- Job: catch the splinters if the glass wall of a vacuum chamber implodes, and let the operator see in from the front and both sides.
- Datum: the chamber's axis and the top of the metal collar under the glass. The collar is 170 mm across.
- Glass: 165 mm outside, 153 mm bore, from 2.5 to 127.5 mm up. Rubber gaskets, 170 mm across, cover it up to 19 mm and from 111 mm.
- Lid: underside 130 mm up.
- Pillar behind the chamber: front 91 mm behind the axis, side faces 40 mm either side of the mid-plane. Each has M3 threads 103.5 mm behind the axis, 26.5 and 105.5 mm up.
- The opening lid's hood passes the upper threads 45.5 mm from the mid-plane. Screw heads must stay inside that.
- Load: 0.1 MPa on 2.3 litres, or 230 J.
- Indoors, 15 to 25 °C. 150 a year.

The shield must be clear and must not shatter itself, so it is 3 mm polycarbonate. It is laser-cut flat and bent hot, which needs no mould at 150 a year.

- **Curve.** The inside radius of 90 mm stands 7.5 mm off the glass and 5 mm off the gaskets and collar.
- **Height.** It runs from 9.5 mm below the collar's top to 117.5 mm above it. It laps the upper gasket by 6.5 mm, so no bare glass shows, and stays 12.5 mm under the lid.
- **Ears.** Two straight ears lie on the pillar's sides, so the pillar's front closes the ring. Their outer faces are 43 mm from the mid-plane, which leaves 2.5 mm for washers and heads inside the hood.
- **Holes.** At 4 mm they give an M3 screw 0.5 mm all round, because a hot bend is less exact than a laser cut.

Whether 3 mm holds the splinters is to be tested by breaking a glass.

The part in OpenSCAD (millimetres):

```openscad
// Guard. The origin lies on the chamber's axis at the guard's lower edge, 9.5 mm below the collar's top.
// x points back to the pillar, z up. GUARD_Z and the heights in GUARD_SCREWS count from the bench, 301.5 mm below the collar's top.

$fn = 240;
eps = 0.01;

GUARD_R = 93;
GUARD_T = 3;
GUARD_Z = 292;
GUARD_H = 127;
GUARD_END = 114.5;
GUARD_HOLE = 4;
PILLAR_W = 80;
GUARD_SCREWS = [for (j = [1, -1], z = [407, 328]) [103.5, j * PILLAR_W / 2, z]];

// A circle that runs out into a straight neck, with fillets where they meet.
module outline(radius, width, end, fillet) {
    offset(r = -fillet)
        offset(delta = fillet)
            union() {
                circle(radius);
                translate([0, -width / 2])
                    square([end, width]);
            }
}

module plan() {
    difference() {
        outline(GUARD_R, PILLAR_W + 2 * GUARD_T, GUARD_END, GUARD_T);
        outline(GUARD_R - GUARD_T, PILLAR_W, GUARD_END + 1, 2 * GUARD_T);
    }
}

module drill(places, d, depth) {
    for (place = places)
        translate(place)
            rotate([-90 * sign(place[1]), 0, 0])
                translate([0, 0, -eps])
                    cylinder(d = d, h = depth + 2 * eps);
}

module guard() {
    difference() {
        linear_extrude(GUARD_H)
            plan();
        translate([0, 0, -GUARD_Z])
            drill(GUARD_SCREWS, GUARD_HOLE, GUARD_T);
    }
}

guard();
```
